The 15 mm shaft of a hand crank needs an end stop at both ends, and the same part should serve for both. Each shaft end has an M4 thread on its axis.

At one end the stop holds the crank on a hexagon 12 mm across flats; the crank's face stands 0.5 mm beyond the shaft. A patient who pulls on the grip may load it with 675 N. At the other end it sits on the shaft and keeps a curved spring washer, 15.2 × 19 mm, pressed against a bearing with 50 N. A cover's floor lies 5 mm beyond the shaft's end there. Two cranks per machine make 480 a year.

Both jobs need a stiff washer wider than the shaft, with a screw through its middle. The spring washer sets the outside at 19 mm, so its whole rim is backed. The same width covers the crank's hexagon, which is 13.9 mm across its corners.

The cover leaves 5 mm for cap and screw head together. I make the cap 4 mm thick and sink an M4 countersunk head flush into it, which keeps 1 mm free. A normal head on top would touch the cover.

At the crank end the cap bears on the crank before it reaches the shaft, so the screw draws the crank tight. The cap is turned from C45 bar, with a 4.5 mm bore and a 1 mm chamfer on the outer edge.

CAD program (build123d, mm):

```python
"""Small cap."""

from build123d import *

CLEAR = {3: 3.4, 4: 4.5, 5: 5.5, 6: 6.6, 8: 9, 10: 11}  # clearance holes for screws
SUNK = {4: 8.96, 5: 11.2, 6: 13.44}  # heads of ISO 10642
SMALL_CAP_D, SMALL_CAP_T = 19, 4


def outline(corners, plane=Plane.XY):
    """A sketch through corners (u, v), or (u, v, radius) where one is rounded."""
    with BuildSketch(plane) as sketch:
        Polygon(*[c[:2] for c in corners], align=None)
        for c in corners:
            if len(c) > 2 and c[2]:
                fillet(sketch.vertices().sort_by_distance((c[0], c[1], 0))[0], c[2])
    return sketch.sketch


def half_section(*corners):
    """(radius, z) corners of a turned piece."""
    return outline(corners, Plane.XZ)


d = SMALL_CAP_D
t = SMALL_CAP_T
screw = 4

bore, head = CLEAR[screw] / 2, SUNK[screw] / 2
with BuildPart() as washer:
    revolve(half_section((bore, 0), (d / 2, 0), (d / 2, t - 1), (d / 2 - 1, t), (head, t), (bore, t - head + bore)))

result = washer.part
```
